A servo motor's housing gets hot enough to hurt, about 74 °C, so a warning sign belongs on its flank, 30,000 a year.

The place is the flat floor of a shallow channel in painted cast aluminium:
- 28 mm high, with sloping sides above and below;
- 37 mm long, ending at a cover joint;
- 1.2 to 1.5 mm below the surface around it.

What the label must do:
- be recognised as a warning sign by its outline and colour;
- lie wholly on the flat floor;
- stay below the surrounding surface, so that nothing rubs it off;
- withstand heat, splashing and wiping.

The usual warning sign is an equilateral triangle on yellow, so the outline is settled and only its size is open. I draw it with 28 mm sides. With corners rounded to 1.5 mm it is 25.8 mm wide and 22.7 mm high, which fits the 28 mm floor with more than 2 mm to spare above and below.

It is die-cut from yellow adhesive polyester film, which takes the heat and wiping. The floor is flat, so the label is a plain flat cut. At 0.1 mm thick it stays far below the channel's edges, which stand at least 1.2 mm above the floor. The rounded corners are there because sharp tips are the first to peel.

A blank yellow triangle would lack a warning sign's black border and say nothing of heat, so a hand could still be burnt. The film is therefore printed in black, wipe-proof ink with a border 1.5 mm wide along its edge and, inside that, the hot-surface symbol of ISO 7010 W017, about 10 mm high. The ink has no thickness to speak of, so the model shows only the film.

The model, in build123d:

```python
"""Warning label."""

from math import radians, sin, tan
from build123d import *

FILM_T = 0.1
WARNING_SIDE = 28
LABEL_R = 1.5


def lean(depth, angle):
    return depth * tan(radians(angle))


def rounding(before, corner, after):
    """Start, middle and end of the arc that rounds a corner (x, y, radius); a sharp corner is one point."""
    at = Vector(corner[:2])
    if len(corner) == 2:
        return [at]
    back, on = ((Vector(p[:2]) - at).normalized() for p in (before, after))
    half, radius = radians(back.get_angle(on)) / 2, corner[2]
    return [at + back * radius / tan(half), at + (back + on).normalized() * radius * (1 / sin(half) - 1), at + on * radius / tan(half)]


def outline(*corners):
    """A sketch through corners (x, y) or (x, y, radius)."""
    if sum(a[0] * b[1] - a[1] * b[0] for a, b in zip(corners, corners[1:] + corners[:1])) < 0:
        corners = corners[::-1]
    turns = [rounding(corners[k - 2], corners[k - 1], corners[k]) for k in range(len(corners))]
    edges = []
    for last, turn in zip(turns, turns[1:] + turns[:1]):
        edges.append(Edge.make_line(last[-1], turn[0]))
        if len(turn) == 3:
            edges.append(Edge.make_three_point_arc(*turn))
    return Sketch([Face(Wire(edges))])


def warning_outline():
    half, high = WARNING_SIDE / 2, lean(WARNING_SIDE / 2, 60)
    return outline((-half, -high / 2, LABEL_R), (half, -high / 2, LABEL_R), (0, high / 2, LABEL_R))


with BuildPart() as label:
    extrude(warning_outline(), FILM_T)  # printed in black with a border and the hot-surface symbol, ISO 7010 W017

result = label.part
```
